Four of these hold the two frame plates of a small racing quadcopter apart; that makes 40,000 a year.

Requirements:
- Plate faces 11.0 mm apart.
- An M2 x 0.4 screw enters from each end, by 3.4 mm below and 3.0 mm above.
- A circuit board's edge runs 2.7 mm from the post's axis, and the upper plate's edge lies 2.2 mm from it on the other side.
- Take a 12 N pull along the axis, as if one post bore a whole crash knock.
- The screws are undone for repairs and must go back in several times.
- The craft must stay light. It lands in damp grass, and the posts show from the side.

Strength is no issue here; weight and thread life are. In aluminium 6061-T6 four posts weigh about 0.7 g, against 1.9 g in steel, and the metal thread stands repeated repairs better than plastic would.

The post is turned from 4 mm bar to 3.5 mm, which leaves about 0.95 mm to the circuit board. A 1.6 mm core hole runs right through, and each end is tapped M2 for 4 mm. That is deeper than either screw reaches, so neither bottoms before it clamps.

Between the threads the post is waisted to 2.6 mm over 3 mm. The threaded ends so keep their full wall. At the waist 3.3 mm² of metal remains, and 12 N gives 3.6 MPa. The ends have 0.15 mm chamfers. After tumbling, the posts are anodised red, which keeps damp off and gives the craft its colour.

CAD program (CadQuery, mm):

```python
"""Post."""

import cadquery as cq

POST_D, POST_L, WAIST_D, WAIST_L = 3.5, 11, 2.6, 3
POST_CHAMFER, POST_CORE, POST_THREAD_L = 0.15, 1.6, 4
SCREW_D = 2

barrel = (POST_L - WAIST_L) / 2
post = (
    cq.Workplane("XY")
    .circle(POST_D / 2)
    .extrude(POST_L)
    .faces("<Z or >Z")
    .edges()
    .chamfer(POST_CHAMFER)
)
waist = (
    cq.Workplane("XY")
    .workplane(offset=barrel)
    .circle(POST_D)
    .circle(WAIST_D / 2)
    .extrude(WAIST_L)
)
core = cq.Workplane("XY").circle(POST_CORE / 2).extrude(POST_L)
post = post.cut(waist).cut(core)
for z in (0, POST_L - POST_THREAD_L):
    thread = cq.Workplane("XY", origin=(0, 0, z)).circle(SCREW_D / 2).extrude(POST_THREAD_L)
    post = post.cut(thread)

result = post
```
